- Takes 20 A from a wire clamp to a fixed contact, inside a 400 V rotary switch.
- Datum: switch axis and the front face of the insulating wafer that holds it; x right, y up, depth rearward.
- Contact tip: 4.0 across, on a face at x 11.6, centred at y 5.2, depth 3.4, looking toward +x.
- Clamp: an M3 screw threads into this part at x 19, y 13.8, depth 5.5. Its head is at the rear and leans outward by 30 degrees. Torque: 0.8 N m.
- Wires of 1 to 2.5 mm² come from above and lie on either side of the screw.
- Room: x 10.3 to 23, y up to 16.8; depth 6.8 at the contact, 7.4 at the clamp. Loaded from the front.
- A like terminal lies mirrored below y 0; keep 6.3 mm between them.
- Two per switch, 40,000 a year.

The clamp and the contact face different ways and lie 7.4 mm apart across the switch, so one strip has to be bent to join them. Brass C260, 1.2 mm thick, is stamped, tapped and silver plated. It carries the current and holds a thread better than soft copper.

- **Thread:** 0.8 N m pulls with about 0.8 / (0.2 x 0.003) = 1,330 N. The strip alone gives 2.4 turns; a drawn collar doubles that to 4.8.
- **Pad:** 7.1 x 6.9 mm, with room for a wire on each side of the screw.
- **Leg:** 4.6 mm wide at its neck, so 20 / (4.6 x 1.2) = 3.6 A/mm².
- **Crank:** it moves the leg 3.1 mm inward at 65 degrees. At 45 degrees it would need 4.4 mm of length, and only 3.5 lie between contact and pad.
- **Contact end:** it stops at y 3.2, which leaves 6.4 mm to the opposite terminal.

CAD program (OpenSCAD, mm):

```openscad
// Upper terminal.

$fn = 96;

PLAY = 0.1;
HALF_W = 24;
PITCH = 8.3;
ROOM = 6.8; // depth of a wafer's chambers
OUTER = 19;
STRIP = 1.2;
BEND_R = 1;
PAD_X = 4.9;
PAD_Y = 13.8;
PAD_Z = -5.5;
PAD_TILT = 30;
PAD_HEEL = -3.7;
PAD_ROOT = -2.2;
PAD_TOE = 3.2;
PAD_END = 3.8;
PAD_R = 0.6;
COLLAR = 1.2;
M3 = 3;
CONTACT_X = 11;
LEG_Y = 3.2;
CRANK_Y = 7.3;
CRANK = 65;
eps = 0.01;

// Point [Y, Z] above the pad, at y along it
function bend_end(y, run) =
    let (h = STRIP + BEND_R + run)
    [PAD_Y + y * cos(PAD_TILT) - h * sin(PAD_TILT),
     PAD_Z + y * sin(PAD_TILT) + h * cos(PAD_TILT)];

BEND_ENDS = [bend_end(PAD_ROOT, 0), bend_end(PAD_TOE, 0), bend_end(PAD_TOE, 2.2)];

// Corners as [x, y, radius]
LEG_BLANK = [
    for (p = BEND_ENDS) [p[0], p[1], 0],
    [LEG_Y, BEND_ENDS[2][1], 1.5],
    [LEG_Y, -ROOM, 0.6],
    [CRANK_Y - PLAY, -ROOM, 0.6],
    [CRANK_Y - PLAY, BEND_ENDS[0][1], 0]
];
PAD_FLAT = PAD_X - STRIP / 2 - BEND_R;
PAD_BLANK = [
    [PAD_FLAT, PAD_ROOT, 0],
    [PAD_FLAT - 0.6, PAD_ROOT, 0],
    [PAD_FLAT - 0.6, PAD_HEEL, PAD_R],
    [-PAD_END, PAD_HEEL, PAD_R],
    [-PAD_END, PAD_TOE, PAD_R],
    [PAD_FLAT, PAD_TOE, 0]
];

function xy(c) = [c[0], c[1]];
function unit(v) = v / norm(v);
function arc(centre, r, from, to, n = 24) =
    [for (i = [0:n]) let (a = from + (to - from) * i / n) centre + r * [cos(a), sin(a)]];

// Polygon with rounded corners; the rounded ones are square.
module outline(corners) {
    n = len(corners);
    polygon([
        for (i = [0:n - 1])
            let (p = xy(corners[i]), r = corners[i][2],
                 u = unit(xy(corners[(i + n - 1) % n]) - p),
                 v = unit(xy(corners[(i + 1) % n]) - p))
            each r == 0 ? [p]
                : [for (k = [0:24]) let (t = 90 * k / 24)
                    p + r * (u * (1 - sin(t)) + v * (1 - cos(t)))]
    ]);
}

// Line of the leg of the upper terminal at x, seen on edge, d to the right of its middle.
function crank_line(x, d) =
    let (leg = x - PAD_X,
         r = BEND_R + STRIP / 2,
         bend_y = CRANK_Y + 2 * r * tan(CRANK / 2) + (leg - CONTACT_X) / tan(CRANK))
    concat(
        [[CONTACT_X + d, LEG_Y - eps]],
        arc([CONTACT_X + r, CRANK_Y], r - d, 180, 180 - CRANK),
        arc([leg - r, bend_y], r + d, -CRANK, 0),
        [[leg + d, BEND_ENDS[1][0] + eps]]
    );

// Band along that line.
module crank(x, width) {
    right = crank_line(x, width / 2);
    polygon(concat(
        crank_line(x, -width / 2),
        [for (i = [len(right) - 1:-1:0]) right[i]]
    ));
}

// A terminal's clamping face, z along its screw
module on_pad(x) {
    translate([x, PAD_Y, PAD_Z])
        rotate([PAD_TILT, 0, 0])
            rotate([0, 180, 0])
                children();
}

module leg(x) {
    intersection() {
        translate([0, 0, -PITCH])
            linear_extrude(PITCH)
                crank(x, STRIP);
        rotate([90, 0, 90])
            linear_extrude(HALF_W)
                outline(LEG_BLANK);
    }
}

// Quarter bend from the pad up to the leg, running slightly into both.
module bend() {
    translate([PAD_FLAT, PAD_TOE, -STRIP - BEND_R])
        rotate([90, 0, 0])
            linear_extrude(PAD_TOE - PAD_ROOT)
                polygon(concat(
                    [[-eps, BEND_R + STRIP]],
                    arc([0, 0], BEND_R + STRIP, 90, 0),
                    [[BEND_R + STRIP, -eps], [BEND_R, -eps]],
                    arc([0, 0], BEND_R, 0, 90),
                    [[-eps, BEND_R]]
                ));
}

module terminal(x) {
    leg(x);
    on_pad(x)
        difference() {
            union() {
                translate([0, 0, -STRIP])
                    linear_extrude(STRIP)
                        outline(PAD_BLANK);
                bend();
                translate([0, 0, -STRIP - COLLAR])
                    cylinder(h = STRIP + COLLAR, r = (M3 + STRIP) / 2);
            }
            translate([0, 0, -STRIP - COLLAR - eps])
                cylinder(h = STRIP + COLLAR + 2 * eps, r = M3 / 2);
        }
}

terminal(OUTER);
```
